Behind the iron base of a welding robot, this housing encloses the cable entry and carries the connectors. Origin: centre of the base's underside; x forward, y left, z up.

- Base: flat rear face at x = −170, with M6 threads at y ±114, z 82 and 136, and an earth thread at y −114, z 110. Cables emerge within y ±100, z 26 to 78.
- An end stop, fitted first, stands on a bracket reaching back to x = −247, 80 mm wide, z 100 to 138. The stop's foot is 80 mm wide, z 138 to 151, with bolt heads up to z 159. Its 20 mm fin rises to z 201. It must not touch the housing, which goes on from behind. Rubber pads 10 mm thick are then screwed to both sides of the fin, from z 168 up.
- Ahead of the fin, which begins at x −185, a rib on the base, 20 mm wide, reaches back to x −182 and up to z 167.
- Connector panel: 302 x 124 mm, 60° from level, centred at x −315.5, z 110.7. Eight M4 screws lie 56 mm above and below its middle, at y 120, 88, −28 and −144.
- Gas and wire couplings: M12 x 1.5 and M20 x 1.5, 20 mm shanks, at y 62 and −16, z 36, facing rearward.
- The robot turns above z 178.
- Loads: plugging in and cable pull. Spatter and dust.
- 1,500 a year.

The box carries only connectors, but it needs a sloping face, threaded bosses and a hollow inside. A sand casting in A356 gives all that in one piece; folded sheet would need welded-in bosses. Walls are 5 mm, the front flange is 7 mm, and the wall under the panel is 8 mm for the M4 threads.

A 286 x 94 mm window in the slope lets the core out. Through it the five screw bosses are spot-faced and their screws driven. The front opening passes the cables.

The roof has a slot 25 mm wide, open at the front, and the front wall has an 88 mm opening for the stop's foot. The box therefore slides on from behind, with about 2 mm beside the fin, 4 mm beside the foot and 2.5 mm above its bolt heads. An impact on the stop never reaches it.

The slot leaves a gap of 2 to 3 mm round the fin and the rib, and the pads cover it only along the fin's sides. Spatter and dust would fall through the rest onto the cables. Once the box is screwed on, and before the pads are, the fitter therefore fills the whole gap with silicone sealant, flush with the roof. It is a neutral-curing paste, which doesn't corrode the metal and stays soft enough to yield to the fin. To take the box off again, one unscrews the pads and cuts the sealant.

Inside, bosses of 21 and 29 mm give the gas and wire couplings their full 20 mm of thread. The roof ends at z 167, 11 mm under the turning parts.

CAD program (FreeCAD, mm):

```python
"""Connector box."""

import FreeCAD as App
import Part
from FreeCAD import Vector
from math import cos, radians, sin, tan

UP, DOWN, LEFT, AFT = Vector(0, 0, 1), Vector(0, 0, -1), Vector(0, 1, 0), Vector(-1, 0, 0)
STOCK = 2  # on the machined faces of castings
CLEAR = {6: 6.6}


def polar(radius, angle):
    return radius * cos(radians(angle)), radius * sin(radians(angle))


def oblong(u0, u1, v0, v1, radius=0):
    return [(u0, v0, radius), (u1, v0, radius), (u1, v1, radius), (u0, v1, radius)]


def inset(corners, by, least=1):
    """The corners (u, v, radius) of an anticlockwise outline, moved inward."""
    moved = []
    for before, (u, v, radius), after in zip(corners[-1:] + corners[:-1], corners, corners[1:] + corners[:1]):
        into = Vector(u - before[0], v - before[1], 0).normalize()
        out = Vector(after[0] - u, after[1] - v, 0).normalize()
        shift = UP.cross(into + out) * (by / (1 + into.dot(out)))
        moved.append((u + shift.x, v + shift.y, radius and max(radius - (by if into.cross(out).z > 0 else -by), least)))
    return moved


FOOT_SQUARE = 340
TUNNEL_HALF = 128
BOX_FRONT, BOX_REAR, BOX_HALF, BOX_LOW, BOX_HIGH, BOX_WALL = -FOOT_SQUARE / 2, -348, 156, 18, 167, 5
SLOPE_ANGLE, SLOPE_LONG = 60, 130
SLOPE_RUN, SLOPE_RISE = polar(SLOPE_LONG, SLOPE_ANGLE)
SLOPE = App.Placement(
    Vector(BOX_REAR + SLOPE_RUN / 2, 0, BOX_HIGH - SLOPE_RISE / 2),
    App.Rotation(LEFT, -SLOPE_ANGLE) * App.Rotation(UP, -90),
)  # x to the right, y up the slope
BULKHEAD_SHANK = 20
SILL_HIGH, SILL_LEAN = BOX_HIGH - SLOPE_RISE - BOX_LOW, 1  # the wall under the slope
SILL_INWARD = Vector(SILL_HIGH, 0, -SILL_LEAN)
GAS_INLET, WIRE_INLET = (Vector(BOX_REAR - SILL_LEAN / 2, y, BOX_LOW + SILL_HIGH / 2) for y in (62, -16))
HATCH_MIDDLE = -120
BOX_SCREWS = [Vector(BOX_FRONT, y, z) for y in (-114, 114) for z in (82, 136)]
BOX_GRIP = 8
BOX_FLANGE, BOX_BOSS = 7, 14  # the screws bear on faced bosses inside the box's front wall
EARTH_SCREW = Vector(BOX_FRONT, -114, 110)
PANEL_SCREWS = [Vector(x, y, 0) for x in (-88, 28, 144) for y in (-56, 56)]
HATCH_SCREWS = [Vector(HATCH_MIDDLE, y, 0) for y in (-56, 56)]
STOP_REAR = -247
STOP_SEAT = 138
STOP_HALF = 10
STOP_FOOT_HALF = 40


def point_at(axis, level, u=0, v=0):
    """A point on the plane square to an axis: (y, z) on "x", (x, z) on "y", (x, y) on "z"."""
    return {"x": Vector(level, u, v), "y": Vector(u, level, v), "z": Vector(u, v, level)}[axis]


def outline(corners, axis, level):
    """A wire through corners (u, v, radius)."""
    points = [point_at(axis, level, u, v) for u, v, radius in corners]
    bends = []
    for before, at, after, corner in zip(points[-1:] + points[:-1], points, points[1:] + points[:1], corners):
        radius = corner[2]
        if not radius:
            bends.append((at,))
            continue
        back, on = (before - at).normalize(), (after - at).normalize()
        half = back.getAngle(on) / 2
        middle = (back + on).normalize()
        bends.append((
            at + back * (radius / tan(half)),
            at + middle * (radius * (1 / sin(half) - 1)),
            at + on * (radius / tan(half)),
        ))
    sides = []
    for bend, following in zip(bends, bends[1:] + bends[:1]):
        if len(bend) > 1:
            sides.append(Part.Arc(*bend).toShape())
        sides.append(Part.LineSegment(bend[-1], following[0]).toShape())
    return Part.Wire(sides)


def pad(axis, start, end, corners, draft=0):
    """An extrusion along an axis from start to end, with draft."""
    base = outline(corners, axis, start)
    if draft:
        far = outline(inset(corners, abs(end - start) * tan(radians(draft))), axis, end)
        return Part.makeLoft([base, far], True, True)
    return Part.Face(base).extrude(point_at(axis, end - start))


def boss(origin, way, d, long):
    return Part.makeCylinder(d / 2, long, origin, way)


BOX_PLAN = [(BOX_FRONT + 4, -TUNNEL_HALF, 0), (BOX_FRONT + 4, TUNNEL_HALF, 0), (BOX_FRONT - 26, BOX_HALF, 4), (BOX_REAR - 5, BOX_HALF, 0), (BOX_REAR - 5, -BOX_HALF, 0), (BOX_FRONT - 26, -BOX_HALF, 4)]
BOX_SIDE = [(BOX_FRONT + 20, BOX_LOW, 0), (BOX_FRONT + 20, BOX_HIGH, 0), (BOX_REAR + SLOPE_RUN, BOX_HIGH, 3), (BOX_REAR, BOX_HIGH - SLOPE_RISE, 3), (BOX_REAR - SILL_LEAN, BOX_LOW, 0)]
INLET_TAPS = [(GAS_INLET, 12), (WIRE_INLET, 20)]


def box_cuts():
    """The solids that the machined features take away."""
    cuts = []
    for spot in BOX_SCREWS + [EARTH_SCREW]:
        cuts.append(boss(spot + AFT * BOX_GRIP, AFT, BOX_BOSS + 2, STOCK))
        cuts.append(boss(spot, AFT, CLEAR[6], BOX_GRIP))
    for spot in PANEL_SCREWS + HATCH_SCREWS:
        cuts.append(boss(SLOPE.multVec(spot), SLOPE.Rotation.multVec(DOWN), 4, 8))
    for spot, m in INLET_TAPS:
        cuts.append(boss(spot, SILL_INWARD, m, BULKHEAD_SHANK))
    return cuts


def connector_box_body():
    body = pad("y", -BOX_HALF - 5, BOX_HALF + 5, BOX_SIDE)
    body = body.common(pad("z", BOX_LOW, BOX_HIGH + 5, BOX_PLAN, 1.1))
    body = body.cut(Part.makeBox(50, 400, 200, Vector(BOX_FRONT, -200, 0)))
    return body.removeSplitter()


def connector_box_room():
    room = pad("y", -BOX_HALF, BOX_HALF, inset(BOX_SIDE, BOX_WALL, 4))
    room = room.common(pad("z", BOX_LOW, BOX_HIGH, inset(BOX_PLAN, BOX_WALL, 4), 1.1))
    room = room.cut(Part.makeBox(50, 400, 200, Vector(BOX_FRONT - BOX_FLANGE, -200, 0)))
    room = room.cut(Part.makeBox(400, 400, 100, Vector(-200, -200, -8)).transformed(SLOPE.toMatrix()))
    for spot, m in INLET_TAPS:
        room = room.cut(boss(spot, SILL_INWARD, m + 9, BULKHEAD_SHANK))
    for spot in BOX_SCREWS + [EARTH_SCREW]:
        room = room.cut(boss(spot, AFT, BOX_BOSS, BOX_GRIP + STOCK))
    openings = [
        pad("z", -12, 10, oblong(-143, 143, -47, 47, 3)).transformed(SLOPE.toMatrix()),
        pad("x", BOX_FRONT - 12, BOX_FRONT + 10, oblong(-100, 100, 26, 150, 10)),
        pad("x", BOX_FRONT - 12, BOX_FRONT + 10, oblong(-STOP_FOOT_HALF - 4, STOP_FOOT_HALF + 4, STOP_SEAT, BOX_HIGH - BOX_WALL - 0.5, 4)),  # the box slides on over the end stop
        pad("z", STOP_SEAT, BOX_HIGH + 1, oblong(STOP_REAR - 2.5, BOX_FRONT + 10, -STOP_HALF - 2.5, STOP_HALF + 2.5, 2)),  # silicone sealant fills the gap round fin and rib
    ]
    for opening in openings:
        room = room.fuse(opening).removeSplitter()
    return room


box = connector_box_body().cut(connector_box_room())
for tool in box_cuts():
    box = box.cut(tool)

result = box.removeSplitter()
Part.show(result)
```
